- Place: the end face of a robot's wrist fork, over a taper roller bearing. The part backs the screw that sets the bearing's play, and tells a switch whether the forearm is within its limits.
- Fork face: six M4 on circle 56, the first straight above the pivot; the round cheek is 66 mm across.
- Setting screw: M10 × 1 on the pivot axis, with a lock nut. It presses a disc on the bearing, with up to about 2 kN when the arm is caught at its stop.
- Two grease holes, M3, on circle 36, above and below the pivot.
- Switch: inductive, 12 mm across, 46 mm from the pivot, its face 2 mm inside the plane of the fork face. Against the wrist it travels from 107° to 219°, counted from forward through up. It must lose its target 1° past either end.
- Dust and splashing. Quantity: 300 a year.

Bearing backing and switch target lie in the same plane, so one flat plate does both. It is laser cut from S235, which an inductive switch sees well, and its holes are drilled and tapped in a jig.

Thickness comes from the setting screw. Five millimetres give five turns of M10 × 1. Under 2 kN, across the 56 mm circle and less the centre and grease holes and the two screw holes in line with them, the plate bends with 28 N m over 171 mm³, or 164 MPa, below the yield of 235 MPa. The fine pitch helps setting: backing off by 10° gives 0.03 mm.

The body is a disc of 66 mm, like the cheek. From it a sector reaches out to a radius of 53 mm, 1 mm past the switch's outer edge. It spans 106° to 220°, the switch's travel plus 1° at each end. If the plate is missing or falls off, the switch also loses its target, and the robot stops.

CAD program (CadQuery, mm):

```python
"""Setting plate. It lies on the fork face at z = 0, with the pivot at the origin, x forward and y down."""

import math
import cadquery as cq

FOREARM_SWING = (-85, 27)
METRIC = {4: {"pitch": 0.7, "clearance": 4.5, "head": 7}}
SENSOR_ANGLE = 192
VANE_R = 53
VANE_CORNER = 2.5
SENSOR_TRIP = 1
CHEEK_R = 33
WRIST_CAP_CIRCLE = 56
WRIST_CAP_SCREWS = 6
WRIST_CAP_PORTS = (36, 90)
SETTING_T = 5
SETTING_SCREW = (10, 1, 16)


def polar(r, angle, about=(0, 0)):
    return about[0] + r * math.cos(math.radians(angle)), about[1] + r * math.sin(math.radians(angle))


def ring(d, count, first=0, about=(0, 0)):
    """Points evenly spaced on a circle."""
    return [polar(d / 2, first + 360 * k / count, about) for k in range(count)]


ORIGIN = (0, 0)
WRIST_CAP_HOLES = ring(WRIST_CAP_CIRCLE, WRIST_CAP_SCREWS, 90)
WRIST_CAP_PLUGS = ring(WRIST_CAP_PORTS[0], 2, WRIST_CAP_PORTS[1])
VANE = [-SENSOR_ANGLE - swing - side * SENSOR_TRIP for swing, side in zip(FOREARM_SWING[::-1], (1, -1))]

vane = (
    cq.Workplane("XY")
    .moveTo(*ORIGIN)
    .lineTo(*polar(VANE_R, VANE[0]))
    .threePointArc(polar(VANE_R, sum(VANE) / 2), polar(VANE_R, VANE[1]))
    .close()
    .extrude(SETTING_T)
    .edges("|Z")
    .filter(lambda e: e.Center().Length > VANE_R - 1)
    .fillet(VANE_CORNER)
)

plate = cq.Workplane("XY").circle(CHEEK_R).extrude(SETTING_T).union(vane)

# screws
plate = (
    plate.faces(">Z").workplane(origin=(0, 0, SETTING_T))
    .pushPoints(WRIST_CAP_HOLES)
    .hole(METRIC[4]["clearance"])
)

# grease holes
plate = (
    plate.faces(">Z").workplane(origin=(0, 0, SETTING_T))
    .pushPoints(WRIST_CAP_PLUGS)
    .hole(3)
)

# setting screw
plate = (
    plate.faces(">Z").workplane(origin=(0, 0, SETTING_T))
    .hole(SETTING_SCREW[0])
)

result = plate
```
